Most control devices of a machine, about 23 kg, are wired on a board outside the cabinet, and the board then goes in through a front opening of 608 x 1,145 mm on to four M8 threaded bosses, 570 x 1,090 mm apart about its centre. From that centre (x, y in mm), M5 screws hold three rails at x ±272, y 477, 297 and -463; seven inverters every 82 mm from x -246, y -334 and -172; and five other devices at x -215 (y -93, 167), -60 (-73, 147), 50 (-58, 132), 140 (-44, 118) and 240 (-38, 112). The screws reach up to 6 mm into the board, 23 mm is free behind it, the devices need a common earth, whose wire goes to an M6 stud welded to the board's front at x 280, y -398, and 40 boards are needed a year.

The opening sets the outline. At 600 x 1,130 mm the board passes straight in with 4 mm to spare at each side and 7.5 mm at top and bottom, and it still reaches the four bosses.

Devices are swapped from the front, so their screws need threads in the board, not nuts behind it. Steel 4.8 mm thick gives M5 nearly six turns. The longest screws come through by little more than 1 mm, far less than the space behind. The board itself weighs 25 kg, which makes 48 kg with its devices, so two people or a lifting table bring it in. Held flat by its long sides, a board of this thickness then sags about 0.6 mm; by its short ends it would sag 8 mm, so it is not carried that way.

The four fixing holes are 9 mm, so the board finds its bosses without forcing. The 30 device holes are laser-cut with the outline, which puts them all in place from one drawing, and then tapped M5. The finish is zinc plating instead of paint: the surface stays conductive, so devices and rails share one earth through the board and the wire on its stud, which is welded on before the plating.

The part in build123d (millimetres):

```python
"""Mounting panel, seen from the front. y runs up from the cabinet's floor, so the opening's centre lies at y = 602.7; z = 0 is the board's back."""

from functools import cache
from build123d import *

T5 = 4.76
T10 = 9.53
CLEAR = {4: 4.5, 5: 5.5, 6: 6.6, 8: 9, 10: 11, 12: 13.5, 16: 17.5, 20: 22}  # ISO 273
STEEL = "mild steel S235"
ZINC = "zinc steel"
SIDES = (-1, 1)
LENGTH = 3050
POST = (120, 120, 4)
MID_X = 2120
END_X = LENGTH - POST[0] / 2
SHELF_TOP = 1975
CABINET_Z = 640
CABINET_BAY = END_X - MID_X - POST[0]
CABINET = (CABINET_BAY - 8, SHELF_TOP - POST[1] - CABINET_Z - T10, 300)  # the cabinet's width, height and depth
PANEL = (600, 1130)
PANEL_BOLTS = (570, 1090)
DIN_RAILS = (1080, 900, 140)
pieces = {}


def listed(entry):
    def register(make):
        folder = make.__name__.removeprefix("make_")
        pieces[folder.replace("_", " ").capitalize()] = entry if "bought" in entry else {"folder": folder, **entry}
        return cache(make)
    return register


def made(finish, material=STEEL, **more):
    return listed({"material": material, "finish": finish, **more})


def grid(dx, dy, centre=(0, 0)):
    return [(centre[0] + i * dx / 2, centre[1] + j * dy / 2) for i in SIDES for j in SIDES]


def outline(corners, radius=0):
    """A face from its corners, all rounded alike."""
    face = Face(Wire.make_polygon(corners))
    face = face if face.normal_at().Z > 0 else -face
    return face.fillet_2d(radius, face.vertices()) if radius else face


def oblong(x0, x1, y0, y1, radius=0):
    return outline([(x0, y0), (x1, y0), (x1, y1), (x0, y1)], radius)


def plate(face, thickness, *holes, windows=()):
    """A flat piece on z = 0; holes are (diameter, spots)."""
    with BuildPart() as part:
        with BuildSketch():
            add(face)
            for window in windows:
                add(window, mode=Mode.SUBTRACT)
            for d, spots in holes:
                with Locations(*spots):
                    Circle(d / 2, mode=Mode.SUBTRACT)
        extrude(amount=thickness)
    return part.part


DEVICES = {  # width, height, depth
    "Lift inverter": (150, 240, 170), "Carriage servo drive": (90, 200, 180), "Cross servo drive": (60, 170, 160), "Main breaker": (80, 130, 80),
    "Conveyor inverter": (72, 142, 135), "Power supply": (63, 125, 120), "Plc": (170, 100, 80), "Io module": (66, 100, 80),
    "Safety relay": (45, 99, 115), "Contactor": (45, 85, 100), "Branch breaker": (54, 82, 78), "Terminal strip": (410, 60, 52),
    "Control breaker": (36, 82, 78), "Tray inverter": (72, 142, 150), "Supply terminals": (56, 60, 60), "Brake contactor": (45, 70, 80),
}
DRIVES = [("Lift inverter", -215, 640), ("Carriage servo drive", -60, 640), ("Cross servo drive", 50, 640), ("Tray inverter", 140, 640), ("Main breaker", 240, 640)]
DRIVES += [("Conveyor inverter", -246 + 82 * k, 350) for k in range(7)]
DRIVE_EARS = [(x, y + s * (DEVICES[name][1] / 2 + 10)) for name, x, y in DRIVES for s in SIDES]
DIN_HOLES = [(x, y) for y in DIN_RAILS for x in (-272, 272)]


@made(ZINC)
def make_mounting_panel():
    middle = CABINET[1] / 2
    face = oblong(-PANEL[0] / 2, PANEL[0] / 2, middle - PANEL[1] / 2, middle + PANEL[1] / 2, 4)
    return plate(face, T5, (CLEAR[8], grid(*PANEL_BOLTS, (0, middle))), (5, DRIVE_EARS + DIN_HOLES))


result = make_mounting_panel()
```
